- Holds one drive gearmotor in the side of a small robot. Ten a year.
- Datum: the wheel axle where it leaves the gearbox face; "out" is toward the wheel.
- Gearbox: 37 mm across, 24 mm long, its centre 7 mm above the axle. On its face are a bush, 12 mm across and 6 long, and six M3 threads, 5 deep, on a 31 mm circle round the gearbox centre, two of them level with that centre.
- The robot's floor is 15 mm below the axle. M3 screws come up through it 17 mm either side of the axle, 5 and 19 mm behind the gearbox face.
- The block slides in from outside through a gap 44 mm wide and 60 mm high, until it meets a fence 24 mm behind the face.
- The wheel's hub turns from 6.5 mm out.
- Loads: 13 N up on the wheel, 21 mm out; 9 N sideways at its tread, 51 mm below the axle; 1.0 N m of drive torque.

A gearmotor held by its face alone would rely on six small screws to keep the wheel upright. I wrap the whole 24 mm of gearbox in a block as well, with a 37.4 mm bore.

It is printed in PETG on its face plate, so the bore stands upright and comes out round. The width is 43.6 mm, to slide through the 44 mm gap, which leaves 3.1 mm beside the bore.

The face plate is 4 mm thick. An M3 × 8 button-head screw then reaches 4 mm into the gearbox's 5 mm threads without bottoming. Its 1.65 mm head ends 0.85 mm short of the hub; a cap head, 3 mm high, would foul it. The bush passes through with 0.2 mm of play all round.

Four inserts in the underside take the floor screws. They sit in the lower corners, where the round bore leaves enough material for 7.5 mm deep holes. The drive torque of 1.0 N m across their 34 mm spacing pulls with 29 N on a pair, about 15 N a screw. The wheel's other loads pull harder: about the block's inner lower edge, 13 N at 45 mm and 9 N at 36 mm make 0.91 N m, which the outer pair, 19 mm from that edge, holds with 48 N, or 24 N a screw. Together that is about 39 N on the worst screw. Round a 5.7 mm long insert in its 4 mm hole it is 0.5 N/mm², which PETG bears easily.

The part in CadQuery (millimetres):

```python
"""Motor block. z is the axle, pointing out from the gearbox's face; y is up."""

import cadquery as cq

M3_HOLE = 3.5
INSERT_OVER = 1  # a heat-set insert's hole is this much over its thread
INSERT_HOLE_DEPTH = 7.5
LEAD_IN = 0.5
PLAY = 0.2  # a side, between a print and what goes into it
WHEEL_D = 100
GROOVE_DEPTH = 2
TYRE_CORD = 3
AXLE_Z = WHEEL_D / 2 - GROOVE_DEPTH + TYRE_CORD
PLATE_T = 4
BASE_Z = AXLE_Z - 19
WALL_Z = BASE_Z + PLATE_T
GEARBOX_D = 37
GEARBOX_L = 24
SHAFT_OFFSET = 7
FACE_PCD = 31
FACE_HOLES = 6
BUSH_D = 12
BLOCK_W, BLOCK_H, BLOCK_FACE_T = 44, 46, 4
BLOCK_TOP_HOLE_X, BLOCK_TOP_HOLE_IN = 11, 7
BLOCK_SCREW_X, BLOCK_SCREW_IN = 17, (5, 19)


def insert_holes(body, points, thread=3, depth=INSERT_HOLE_DEPTH):
    return body.pushPoints(points).hole(thread + INSERT_OVER, depth)


bottom = WALL_Z - AXLE_Z
back = cq.Workplane("XY", origin=(0, SHAFT_OFFSET, -GEARBOX_L))
face = cq.Workplane("XY", origin=(0, 0, BLOCK_FACE_T))
face_screws = cq.Workplane("XY", origin=(0, SHAFT_OFFSET, BLOCK_FACE_T))
top = cq.Workplane("ZX", origin=(0, bottom + BLOCK_H, 0))
underside = cq.Workplane("XZ", origin=(0, bottom, 0))

block = (
    cq.Workplane("XY", origin=(0, bottom, -GEARBOX_L))
    .box(
        BLOCK_W - 2 * PLAY,  # it slides out of its gap in the wall
        BLOCK_H,
        GEARBOX_L + BLOCK_FACE_T,
        centered=(True, False, False),
    )
    # JGB37 gearbox
    .copyWorkplane(back)
    .circle(GEARBOX_D / 2 + PLAY)
    .cutBlind(GEARBOX_L)
    .faces("<Z")
    .edges("%CIRCLE")
    .chamfer(LEAD_IN)
)
block = (
    block.copyWorkplane(face)
    .pushPoints([(0, 0)])
    .hole(BUSH_D + 2 * PLAY, BLOCK_FACE_T)
    .edges(cq.selectors.NearestToPointSelector((0, 0, 0)))
    .chamfer(LEAD_IN)
)
block = (
    block.copyWorkplane(face_screws)
    .polarArray(FACE_PCD / 2, 0, 360, FACE_HOLES)
    .hole(M3_HOLE, BLOCK_FACE_T)
    .copyWorkplane(top)
    .pushPoints([(BLOCK_FACE_T - BLOCK_TOP_HOLE_IN, x) for x in (-BLOCK_TOP_HOLE_X, BLOCK_TOP_HOLE_X)])
    .hole(M3_HOLE, BLOCK_H / 4)
)
block = insert_holes(
    block.copyWorkplane(underside),
    [(x, -inward) for x in (-BLOCK_SCREW_X, BLOCK_SCREW_X) for inward in BLOCK_SCREW_IN],
)

result = block
```
